Behind an oven's 3 mm rear wall hangs a 9.5 kg blower motor, and three equal stiffeners (360 a year) help to tie its flange to the wall, so that it rocks only above its top speed of 47.5 turns a second. Measured from the shaft's axis and the wall's outer face, each fills the corner between the wall, a 76.1 mm tube with a weld seam at either end, and a 210 mm flange whose front face is 105 mm out; two lie level and end on 70 mm high upright stiffeners 250 mm from the axis, and the third points down to the liner's floor at 256 mm. The wall reaches 350 °C, the flange carries a shaft seal that must stay cool, and outside a radius of 107 mm a bulkhead leaves 101 mm of depth.

Rocking bends the wall round the tube, so the stiffener must be deep in that plane and may be thin across it. I cut it from 2 mm stainless 304 by laser. Thin sheet also carries less heat from the wall to the seal's flange.

- **Head:** 105 mm high and 61 mm long, so it fills the space under the flange and ends 99 mm from the axis, inside the flange's edge.
- **Arm:** it slopes from 75 mm to 30 mm in height, deepest near the tube where the bending is greatest, and passes under the bulkhead.
- **Length:** 212 mm, which puts the tip at 250 mm. There it meets the upright stiffeners, or stops 6 mm short of the liner's outer face below.
- **Inner corner:** a 30 mm radius, because the section changes suddenly there.
- **Snipes:** 6 mm off the two corners at the tube, to clear its weld seams.

The rocking frequency has to be measured on the finished blower.

CAD program (FreeCAD, mm):

```python
"""Wall rib. x runs outward from the tube's surface, 38 mm from the shaft's axis, and z from the wall's outer face to the flange."""

import FreeCAD as App
import Part
from FreeCAD import Vector

PLATE_T = 3  # front plate and rear wall of the chamber
WALL_Y = 990
WALL_RIB_T, WALL_RIB_H, WALL_RIB_LENGTHS, WALL_RIB_HEAD, SNIPE = 2, (75, 30), (212, 332), 61, 6  # they carry the blower's flange; the snipes clear the tube's welds
FLANGE_Y = 1098
NECK_LENGTH = FLANGE_Y - WALL_Y - PLATE_T
length = WALL_RIB_LENGTHS[0]

points = [(0, SNIPE), (SNIPE, 0), (length, 0), (length, WALL_RIB_H[1]), (WALL_RIB_HEAD, WALL_RIB_H[0]), (WALL_RIB_HEAD, NECK_LENGTH),
          (SNIPE, NECK_LENGTH), (0, NECK_LENGTH - SNIPE)]
outline = Part.makePolygon([Vector(x, -WALL_RIB_T / 2, z) for x, z in points + points[:1]])
rib = Part.Face(outline).extrude(Vector(0, WALL_RIB_T, 0))

corner = Vector(WALL_RIB_HEAD, 0, WALL_RIB_H[0])
rib = rib.makeFillet(WALL_RIB_H[1], [e for e in rib.Edges if e.CenterOfMass.distanceToPoint(corner) < 0.01])

result = rib
Part.show(result)
```
